Design the rotating carrier of a car differential. Distances are from the point where the main axis and the cross shaft's axis meet.

- Bearings: inner rings, 40 mm bore, 56 mm across the back, 19 mm wide, backs at ±54 mm; a puller must reach behind them.
- Ring gear: 116 mm bore; its 9 mm web bears on the case 33.5 mm below centre. Eight M12 x 1.25 bolts on a 147 mm circle enter from below, 16 mm past the web. Its rim is 175 mm inside.
- Two side gears, 72.7 mm across: 35.94 mm hubs ending at 40 mm; 52 mm thrust washers with outer faces at 32.2 mm.
- Two pinions, 60.4 mm across: 35 mm cupped washers, outer radius 46 mm.
- Cross shaft: 17.94 x 114 mm, held by a 5 x 40 mm spring pin parallel to the main axis, 50.5 mm out.
- Drive shafts: 28 mm running bores.
- Load: 2,000 N m; 19.6 kN at each shaft end.
- Splashed transmission fluid, no pump.
- 200,000 a year, at low cost.

The gears have to get inside, and a split case would cost a second casting and a joint. I make it in one piece, with two windows 74 mm wide that pass the 72.7 mm side gears.

Ductile iron, sand cast with one core, gives the closed bell; its wall is 6.5 mm round the sides and 4.7 mm at the top, but only 2.5 mm where the lock pin's spot face cuts in beside the pinion seat. The pinion and side gear seats stand proud of the cored room, so cutters can overrun them.

The flange is 168 mm across, 3.5 mm clear of the gear's rim, and 15 mm thick, so the bolts come through by 1 mm. The pilot is 116.07 mm for a shrink fit, and the journals are 40.03 mm.

Each cross bore holds the shaft over about 11.4 mm, not counting the shaft's end chamfer: 19.6 kN / (17.94 × 11.4) mm² = 96 MPa. The pin's hole narrows to 4 mm below it, which makes a stop and lets a punch in.

Spiral grooves, neck holes and cast channels lead fluid to the side gears. A 4 mm ledge and two notches admit the puller.

CAD program (FreeCAD, mm):

```python
"""Case."""

import FreeCAD as App
import Part
from FreeCAD import Vector
from math import asin, cos, radians, sin, sqrt, tan

CONE_BORE = 40
DRAFT, BELL_DRAFT = 2, 3
BELL_R, BELL_TOP, BELL_ROUND = 54, 41, 12
FRAME_Y, FRAME_TOP, FRAME_CORNER, FRAME_BLEND, FRAME_ROUND = 42, 41.5, 30, 6, 3.5
FACE_X, FLARE_Z, FLARE_X, FLARE_R = 36, 3, 54, 30  # window faces, flaring into the flange
BROW_X, BROW_Z = 32.5, 33  # and leaning in at the top
FOOT_BLEND = 3
BOSS_R, BOSS_Y, BOSS_ROUND, BOSS_BLEND = 15.5, 58, 2, 3.5
NECK_R, NECK_DRAFT, NECK_BLEND, SHOULDER_Z = 26.2, 4, 2, 54
NOTCH_Y, NOTCH_SLOPE = 23, 20  # puller notches behind the upper cone
OIL_D, OIL_Z = 6, 48
FLANGE_D, FLANGE_TOP = 168, -18.5
FLANGE_T = 15
PILOT_D, PILOT_L, PILOT_FIT = 116, 8.5, 0.07  # a shrink fit
PILOT_RIM_R, RECESS_R, RECESS_Z, RECESS_FILLET = 47, 38, -38, 3
LOWER_NECK_R, LOWER_NECK_Z = 24, -47  # leaves a ledge for a puller behind the lower cone
JOURNAL_L, JOURNAL_FIT = 18.5, 0.03  # 32008 seat
RELIEF_W, RELIEF_DEPTH = 2, 0.3  # undercuts for grinding
AXLE_BORE = 28
SPIRAL_LEAD, SPIRAL_TURNS, SPIRAL_FLOOR, SPIRAL_DEPTH, SPIRAL_ANGLE = 18, 2, 2, 0.8, 60  # oil groove in each drive shaft bore
CHANNEL_W, CHANNEL_DEPTH, CHANNEL_ROUND = 6, 1.5, 2  # cast oil channels past the side gears' hubs and washers
WINDOW_Y, WINDOW_TOP, WINDOW_SILL, WINDOW_CORNER, SILL_CORNER = 37, 34, -32, 23, 15
SILL_X, RAMP_X, RAMP_R = 40, 61, 20  # the sill ramps up to the flange
ROOM_R, ROOM_FILLET = 47.5, 3  # cored room
SEAT_R, PAD_ANGLE, PAD_FILLET = 46, 22.5, 1.2  # spherical pinion seats
SEAT_Z, SEAT_D = 32.2, 53  # flat side gear seats
HUB_BORE, HUB_BORE_Z = 36, 41
SHAFT_BORE, SHAFT_MOUTH = 18, 20
SPOT_D, SPOT_Y, SPOT_Z, SPOT_FILLET = 15, -53.5, 15, 2.3  # spot face for the lock pin
PIN_Y, PIN_TOP, PUNCH_D = -50.5, 14, 4  # the pin is driven home on the step above the punch hole
BOLTS, BOLT_CIRCLE, BOLT_MOUTH = 8, 147, 12.5
CHAMFER = 1
FLANGE_SEAT = FLANGE_TOP - FLANGE_T
PILOT_END = FLANGE_SEAT - PILOT_L
JOURNAL_END = SHOULDER_Z + JOURNAL_L
SPIRAL_START = HUB_BORE_Z - SPIRAL_FLOOR
BOLT_D = 12
SPRING_PIN_D, SPRING_PIN_L = 5, 40  # ISO 8752
PIN_FLOOR = PIN_TOP - SPRING_PIN_L

ORIGIN = Vector(0, 0, 0)
X, Y, Z = Vector(1, 0, 0), Vector(0, 1, 0), Vector(0, 0, 1)


def slope(angle):
    return tan(radians(angle))


def polar(r, angle):
    return r * cos(angle), r * sin(angle)


def xz(x, z):
    return Vector(x, 0, z)


def outline(points, across=X):
    """An upright face; corners given as (x, z, r) are rounded."""
    corners = [across * p[0] + Z * p[1] for p in points]
    stops = []
    for i, corner in enumerate(corners):
        if len(points[i]) == 2:
            stops.append([corner])
            continue
        r = points[i][2]
        back = (corners[i - 1] - corner).normalize()
        ahead = (corners[(i + 1) % len(corners)] - corner).normalize()
        half = back.getAngle(ahead) / 2
        middle = corner + (back + ahead).normalize() * (r / sin(half) - r)
        stops.append([corner + back * (r / tan(half)), middle, corner + ahead * (r / tan(half))])
    edges = []
    for stop, following in zip(stops, stops[1:] + stops[:1]):
        if len(stop) == 3:
            edges.append(Part.Arc(*stop).toShape())
        edges.append(Part.makeLine(stop[-1], following[0]))
    return Part.Face(Part.Wire(edges))


def turned(points):
    """An outline revolved about the case's axis."""
    return outline(points).revolve(ORIGIN, Z, 360)


def both_ways(face, reach):
    return face.translated(reach * -1).extrude(reach * 2)


def joints(body, *parts):
    """The edges of a body that none of its parts has."""
    old = Part.makeCompound([e for part in parts for e in part.Edges if not e.Degenerated])
    new = []
    for e in body.Edges:
        if e.Degenerated:
            continue
        middle = Part.Vertex(e.valueAt((e.FirstParameter + e.LastParameter) / 2))
        if middle.distToShape(old)[0] > 1e-4:
            new.append(e)
    return new


def case_shell():
    """The case's outside, from the flange's seat up to the neck."""
    root = FLANGE_TOP - FOOT_BLEND

    def above_root(edges):
        return [e for e in edges if e.CenterOfMass.z > root + 0.1]

    # Bell
    waist = xz(*polar(BELL_R, radians(BELL_DRAFT)))
    inner = BELL_R - BELL_ROUND
    round_x, round_z = sqrt(inner**2 - (BELL_TOP - BELL_ROUND) ** 2), BELL_TOP - BELL_ROUND
    lean = asin(round_z / inner)
    crown = xz(round_x, BELL_TOP)
    crown_middle = xz(round_x, round_z) + xz(*polar(BELL_ROUND, (radians(90) + lean) / 2))
    shoulder = xz(*polar(BELL_R, lean))
    side_middle = xz(*polar(BELL_R, (lean + radians(BELL_DRAFT)) / 2))
    foot = xz(waist.x + (waist.z - root) * slope(BELL_DRAFT), root)
    profile = Part.Wire([
        *Part.makePolygon([foot, xz(0, root), xz(0, BELL_TOP), crown]).Edges,
        Part.Arc(crown, crown_middle, shoulder).toShape(),
        Part.Arc(shoulder, side_middle, waist).toShape(),
        Part.makeLine(waist, foot),
    ])
    bell = Part.Face(profile).revolve(ORIGIN, Z, 360)

    # Window frames
    foot = FRAME_Y + (FRAME_TOP - root) * slope(DRAFT)
    frame = outline([(-foot, root), (foot, root), (FRAME_Y, FRAME_TOP, FRAME_CORNER), (-FRAME_Y, FRAME_TOP, FRAME_CORNER)], Y)
    frames = both_ways(frame, X * (FLANGE_D / 2))
    shell = bell.fuse(frames).removeSplitter()
    shell = shell.makeFillet(FRAME_BLEND, above_root(joints(shell, bell, frames)))

    toe = FACE_X + (FLARE_X - FACE_X) * (FLARE_Z - root) / (FLARE_Z - FLANGE_TOP)
    side = [
        (toe, root), (FACE_X, FLARE_Z, FLARE_R),
        (FACE_X - (BROW_Z - FLARE_Z) * slope(DRAFT), BROW_Z, FLARE_R), (BROW_X, FRAME_TOP + 1),
    ]
    face = outline([*side, *[(-x, *rest) for x, *rest in reversed(side)]])
    faces = both_ways(face, Y * (FLANGE_D / 2))
    trimmed = shell.common(faces)
    shell = trimmed.makeFillet(FRAME_ROUND, above_root(joints(trimmed, shell, faces)))

    # Cross shaft bosses
    bosses = shaft_bosses(root)
    bossed = shell.fuse(bosses).removeSplitter()
    shell = bossed.makeFillet(BOSS_BLEND, above_root(joints(bossed, shell, bosses)))

    # Flange
    flange = Part.makeCylinder(FLANGE_D / 2 - CHAMFER, FLANGE_T, Vector(0, 0, FLANGE_SEAT))
    flanged = shell.fuse(flange)
    shell = flanged.makeFillet(FOOT_BLEND, joints(flanged, shell, flange))

    # Neck
    stub = neck()
    necked = shell.fuse(stub)
    return necked.makeFillet(NECK_BLEND, joints(necked, shell, stub))


def shaft_bosses(root):
    x, z = polar(BOSS_R, radians(DRAFT))
    foot = x + (z - root) * slope(DRAFT)
    low, high = BOSS_Y - root * slope(DRAFT), BOSS_Y + root * slope(DRAFT)
    ends = both_ways(outline([(-low, root), (low, root), (high, -root), (-high, -root)], Y), X * (2 * BOSS_R))
    profile = Part.Wire([
        Part.Arc(xz(x, z), xz(0, BOSS_R), xz(-x, z)).toShape(),
        *Part.makePolygon([xz(-x, z), xz(-foot, root), xz(foot, root), xz(x, z)]).Edges,
    ])
    bosses = both_ways(Part.Face(profile), Y * (FLANGE_D / 2)).common(ends)
    rims = [e for e in bosses.Edges if abs(e.CenterOfMass.y) > BOSS_Y - 1 and e.CenterOfMass.z > root + 0.1]
    return bosses.makeFillet(BOSS_ROUND, rims)


def neck():
    height = SHOULDER_Z - BROW_Z
    wide = NOTCH_Y + height * slope(NOTCH_SLOPE)
    notched = outline([(-wide, BROW_Z), (wide, BROW_Z), (NOTCH_Y, SHOULDER_Z), (-NOTCH_Y, SHOULDER_Z)], Y)
    cone = turned([(0, BROW_Z), (NECK_R + height * slope(NECK_DRAFT), BROW_Z), (NECK_R, SHOULDER_Z), (0, SHOULDER_Z)])
    return cone.common(both_ways(notched, X * BELL_R))


def case_room():
    """The cored room, its oil channels and the windows."""
    seat = Part.makeCylinder(SEAT_D / 2, ROOM_R, Vector(0, 0, SEAT_Z))
    ball = Part.makeSphere(ROOM_R).cut(seat).cut(seat.mirror(ORIGIN, Z))
    rim_z = sqrt(ROOM_R**2 - (SEAT_D / 2) ** 2)
    ball = ball.makeFillet(ROOM_FILLET, [e for e in ball.Edges if abs(e.CenterOfMass.z) > rim_z - 0.1])
    y = ROOM_R + 1
    top = Vector(0, SEAT_R, 0)
    middle = Vector(*polar(SEAT_R, radians(90 - PAD_ANGLE / 2)), 0)
    edge = Vector(*polar(SEAT_R, radians(90 - PAD_ANGLE)), 0)
    profile = Part.Wire([
        Part.Arc(top, middle, edge).toShape(),
        *Part.makePolygon([edge, Vector(y * slope(PAD_ANGLE), y, 0), Vector(0, y, 0), top]).Edges,
    ])
    pad = Part.Face(profile).revolve(ORIGIN, Y, 360)
    pads = Part.makeCompound([pad, pad.mirror(ORIGIN, Y)])
    room = ball.cut(pads)
    rims = [e for e in joints(room, ball, pads) if e.valueAt(e.FirstParameter).Length > SEAT_R + 0.1]
    return room.makeFillet(PAD_FILLET, rims).fuse(windows()).fuse(oil_channels())


def oil_channels():
    """Along both counterbores and out across the seats, on the side of each window."""
    x, z = HUB_BORE / 2 + CHANNEL_DEPTH, HUB_BORE_Z - 0.5
    along = Part.makeBox(2 * x, CHANNEL_W, 2 * z, Vector(-x, -CHANNEL_W / 2, -z))
    x, z = SEAT_D / 2 + CHANNEL_W, SEAT_Z + CHANNEL_DEPTH
    across = Part.makeBox(2 * x, CHANNEL_W, 2 * z, Vector(-x, -CHANNEL_W / 2, -z))
    channels = along.fuse(across).removeSplitter()
    return channels.makeFillet(CHANNEL_ROUND, channels.Edges)


def windows():
    reach = RAMP_X + FOOT_BLEND
    lip = FLANGE_TOP + FOOT_BLEND * (FLANGE_TOP - WINDOW_SILL) / (RAMP_X - SILL_X)
    side = [(SILL_X, WINDOW_SILL, RAMP_R), (reach, lip), (reach, WINDOW_TOP)]
    way = both_ways(outline([*side, *[(-x, *rest) for x, *rest in reversed(side)]]), Y * WINDOW_Y)
    sills = [
        e for e in way.Edges
        if abs(e.CenterOfMass.y) > WINDOW_Y - 1 and abs(e.CenterOfMass.x) < reach - 1 and e.CenterOfMass.z < 0
    ]
    way = way.makeFillet(SILL_CORNER, sills)
    tops = [e for e in way.Edges if abs(e.CenterOfMass.y) > WINDOW_Y - 1 and e.CenterOfMass.z > WINDOW_TOP - 0.1]
    way = way.makeFillet(WINDOW_CORNER, tops)
    return way.cut(Part.makeCylinder(SEAT_D / 2 + 1, 2 * SHOULDER_Z, Vector(0, 0, -SHOULDER_Z)))  # spares the seats


def case_body():
    """The whole outside of the case, still solid."""
    journal, pilot = (CONE_BORE + JOURNAL_FIT) / 2, (PILOT_D + PILOT_FIT) / 2
    # Flange rim, pilot and lower neck
    base = turned([
        (0, FLANGE_TOP - CHAMFER), (FLANGE_D / 2 - 2 * CHAMFER, FLANGE_TOP - CHAMFER), (FLANGE_D / 2 - CHAMFER, FLANGE_TOP),
        (FLANGE_D / 2, FLANGE_TOP - CHAMFER), (FLANGE_D / 2, FLANGE_SEAT + CHAMFER), (FLANGE_D / 2 - CHAMFER, FLANGE_SEAT),
        (pilot - RELIEF_DEPTH, FLANGE_SEAT), (pilot - RELIEF_DEPTH, FLANGE_SEAT - RELIEF_W / 2), (pilot, FLANGE_SEAT - RELIEF_W),
        (pilot, PILOT_END + CHAMFER), (pilot - CHAMFER, PILOT_END), (PILOT_RIM_R, PILOT_END),
        (PILOT_RIM_R - 2, RECESS_Z, RECESS_FILLET), (RECESS_R, RECESS_Z, RECESS_FILLET),
        (LOWER_NECK_R + 0.5, LOWER_NECK_Z, RECESS_FILLET), (LOWER_NECK_R, -SHOULDER_Z), (0, -SHOULDER_Z),
    ])
    # Journals
    stub = turned([
        (0, SHOULDER_Z), (journal - RELIEF_DEPTH, SHOULDER_Z), (journal - RELIEF_DEPTH, SHOULDER_Z + RELIEF_W / 2), (journal, SHOULDER_Z + RELIEF_W),
        (journal, JOURNAL_END - CHAMFER), (journal - CHAMFER, JOURNAL_END), (0, JOURNAL_END),
    ])
    return case_shell().fuse(base).fuse(stub).fuse(stub.mirror(ORIGIN, Z))


def spot_face():
    spot = Part.makeCylinder(SPOT_D / 2, SHOULDER_Z, Vector(0, SPOT_Y, SPOT_Z))
    return spot.makeFillet(SPOT_FILLET, [e for e in spot.Edges if e.CenterOfMass.z < SPOT_Z + 0.1])


def axle_bore():
    """The upper counterbore and drive shaft bore, with the oil hole and a spiral groove from end to end."""
    bore, floor = AXLE_BORE / 2, AXLE_BORE / 2 + SPIRAL_DEPTH
    wide = SPIRAL_FLOOR / 2 + 2 * SPIRAL_DEPTH * slope(SPIRAL_ANGLE / 2)
    helix = Part.Wire(Part.makeHelix(SPIRAL_LEAD, SPIRAL_LEAD, bore))
    groove = Part.makePolygon([
        xz(bore - SPIRAL_DEPTH, -wide), xz(floor, -SPIRAL_FLOOR / 2),
        xz(floor, SPIRAL_FLOOR / 2), xz(bore - SPIRAL_DEPTH, wide), xz(bore - SPIRAL_DEPTH, -wide),
    ])
    turn = helix.makePipeShell([groove], True, True)
    hole = turned([
        (0, SEAT_Z / 2), (HUB_BORE / 2, SEAT_Z / 2), (HUB_BORE / 2, HUB_BORE_Z), (bore, HUB_BORE_Z), (bore, JOURNAL_END - CHAMFER),
        (bore + 2 * CHAMFER, JOURNAL_END + CHAMFER), (bore + 2 * CHAMFER, JOURNAL_END + SPIRAL_LEAD), (0, JOURNAL_END + SPIRAL_LEAD),
    ])
    for k in range(SPIRAL_TURNS):
        hole = hole.fuse(turn.translated(Vector(0, 0, SPIRAL_START + k * SPIRAL_LEAD)))
    return hole.fuse(Part.makeCylinder(OIL_D / 2, 2 * BELL_R, Vector(0, -BELL_R, OIL_Z), Y))


def shaft_bore():
    """Right across the case, countersunk at both ends."""
    bore, mouth, end = SHAFT_BORE / 2, SHAFT_MOUTH / 2 + CHAMFER, BOSS_Y + CHAMFER
    neck_y = end - (mouth - bore)
    points = [(0, -end), (mouth, -end), (bore, -neck_y), (bore, neck_y), (mouth, end), (0, end), (0, -end)]
    return Part.Face(Part.makePolygon([Vector(x, y, 0) for x, y in points])).revolve(ORIGIN, Y, 360)


def bolt_holes():
    """Countersunk on both sides of the flange, with room for the bolt mouths in the foot blend."""
    bore, mouth = BOLT_D / 2, BOLT_MOUTH / 2
    sink = mouth - bore
    top, bottom = FLANGE_TOP + FLANGE_T / 2, FLANGE_SEAT - FLANGE_T / 2
    hole = turned([
        (0, bottom), (mouth, bottom), (mouth, FLANGE_SEAT), (bore, FLANGE_SEAT + sink),
        (bore, FLANGE_TOP - sink), (mouth, FLANGE_TOP), (mouth, top), (0, top),
    ]).translated(Vector(BOLT_CIRCLE / 2, 0, 0))
    return Part.makeCompound([hole.rotated(ORIGIN, Z, k * 360 / BOLTS) for k in range(BOLTS)])


def make_case():
    bore = axle_bore()
    case = case_body().cut(case_room())
    # Drive shaft bores and side gear counterbores
    case = case.cut(bore).cut(bore.rotated(ORIGIN, X, 180))
    # Cross shaft bores
    case = case.cut(shaft_bore())
    # Lock pin hole
    case = case.cut(spot_face())
    case = case.cut(Part.makeCylinder(SPRING_PIN_D / 2, SHOULDER_Z - PIN_FLOOR, Vector(0, PIN_Y, PIN_FLOOR)))
    case = case.cut(Part.makeCylinder(PUNCH_D / 2, SPOT_Z - PILOT_END, Vector(0, PIN_Y, PILOT_END)))
    # Ring bolt threads, M12 x 1.25
    return case.cut(bolt_holes())


result = make_case()
Part.show(result)
```
